Closes the lower end of a pneumatic cylinder and stops its piston. Heights are from the inner face of the 53 × 2 circlip that retains it, positive into the cylinder.

- Housing bore: 53 mm wide up to 2.0 mm, then a lead-in for the seal from 52.4 mm down to 51.5 mm, which is reached at 2.8 mm. An air inlet 2.5 mm wide opens through the wall from 8.25 mm up and must stay free.
- An O-ring 47 × 2 must seal in the 51.5 mm bore against 8 bar.
- The piston must stop at 4.0 mm, pressing with up to 1.72 kN through a rim 30 mm wide outside and 24 mm inside, which stands 0.5 mm out of its 42 mm foot. Above the foot the piston is 49.4 mm wide and comes down to 9.5 mm.
- The housing's mounting face is at −6.5 mm; nothing may pass it.
- The circlip's lugs leave 42 mm free in the middle.
- The cap must be removable from outside, although its seal holds it.

Production is 600 a year.

Air at 8 bar pushes on the 51.5 mm bore with 1.67 kN, and the circlip carries it through the cap's flange. The cap is turned from 6061-T6 and anodised.

The flange is 52.9 mm wide and 1.8 mm thick, the spigot 51.4 mm. The O-ring groove is 48.3 mm in diameter at its root. A dish 43 mm wide and 4 mm deep in the 8 mm cap puts its floor at the required stop height and lets the piston's foot dip in. This saves length in the cylinder.

That leaves a 4 mm floor, but only 1.7 mm over the point of the M5 hole that comes in from outside, where air on a spot 4.2 mm wide causes less than 2 MPa. Taken as a plate supported at its edge, it sees about 1.24 × 0.8 × (25.75/4)² = 41 MPa from the air, and somewhat more from the piston's stop load, which lies nearer the middle.

Outside, a boss 16 mm wide and 6 mm high fits between the circlip's lugs and ends 0.5 mm short of the mounting face. Its M5 thread takes a screw to draw the cap against the grip of its seal. Once the circlip is off, air left under the piston can throw the cap out with up to 1.67 kN. The cylinder drives a gripper, whose closing spring also pushes the piston onto the cap with about 275 N. The piston can follow the cap by only 4.0 − 3.05 = 0.95 mm before the gripper's crosshead lands in the housing, but with the crosshead off the piston rod the spring can throw both out. So the crosshead stays on, and the gripper first grips a block, hands clear, that holds its jaws parallel or wider and so keeps the piston off the cap. Then the air is shut off and both sides are vented, the block takes the spring's force, and only then is the circlip removed.

CAD program (FreeCAD, mm):

```python
"""End cap."""

import math
import FreeCAD as App
import Part
from FreeCAD import Vector

M5_D, M5_CORE = 5, 4.2  # major diameter, tap drill
EDGE = 0.4  # broken edges and the mouths of seats
MOUTH = 0.1  # a countersink reaches this far past the thread
DRILL_POINT = 140
PILOT_PLAY = 0.05  # off the radius, in turned pilots
CLIP_BORE = 53
CAP_BORE = 51.5
CAP_H, CAP_FLANGE_H = 8, 1.8
CAP_DISH_D, CAP_DISH_DEPTH = 43, 4  # the dish's floor stops the piston
CAP_BOSS_D, CAP_BOSS_H = 16, 6  # to grip the cap and to draw it
CAP_PULL_HOLE_LENGTH, CAP_PULL_HOLE_DEPTH = 5.5, 7.5  # the thread's length and the drill's depth, from the face
CAP_GROOVE_D, CAP_GROOVE_Z, CAP_GROOVE_W = 48.3, 3.7, 2.7


def point_length(d):
    return d / 2 / math.tan(math.radians(DRILL_POINT / 2))


flange, spigot, boss = (CLIP_BORE - 2 * PILOT_PLAY) / 2, (CAP_BORE - 2 * PILOT_PLAY) / 2, CAP_BOSS_D / 2
groove, dish = CAP_GROOVE_D / 2, CAP_DISH_D / 2
r, core = M5_D / 2, M5_CORE / 2

# Half section, as (radius, z) corners
section = [
    # tapped hole with its countersink
    (0, -CAP_BOSS_H + CAP_PULL_HOLE_DEPTH + point_length(M5_CORE)),
    (core, -CAP_BOSS_H + CAP_PULL_HOLE_DEPTH),
    (core, -CAP_BOSS_H + CAP_PULL_HOLE_LENGTH),
    (r, -CAP_BOSS_H + CAP_PULL_HOLE_LENGTH),
    (r, -CAP_BOSS_H + MOUTH),
    (r + MOUTH, -CAP_BOSS_H),
    # boss
    (boss - EDGE, -CAP_BOSS_H),
    (boss, -CAP_BOSS_H + EDGE),
    (boss, 0),
    # flange
    (flange, 0),
    (flange, CAP_FLANGE_H),
    # spigot with its groove
    (spigot, CAP_FLANGE_H),
    (spigot, CAP_GROOVE_Z),
    (groove, CAP_GROOVE_Z),
    (groove, CAP_GROOVE_Z + CAP_GROOVE_W),
    (spigot, CAP_GROOVE_Z + CAP_GROOVE_W),
    (spigot, CAP_H - EDGE),
    (spigot - EDGE, CAP_H),
    # dish with a lead-in
    (dish + EDGE, CAP_H),
    (dish, CAP_H - EDGE),
    (dish, CAP_H - CAP_DISH_DEPTH),
    (0, CAP_H - CAP_DISH_DEPTH),
]
points = [Vector(x, 0, z) for x, z in section]
profile = Part.Face(Part.makePolygon(points + points[:1]))
cap = profile.revolve(Vector(0, 0, 0), Vector(0, 0, 1), 360)

result = cap
Part.show(result)
```
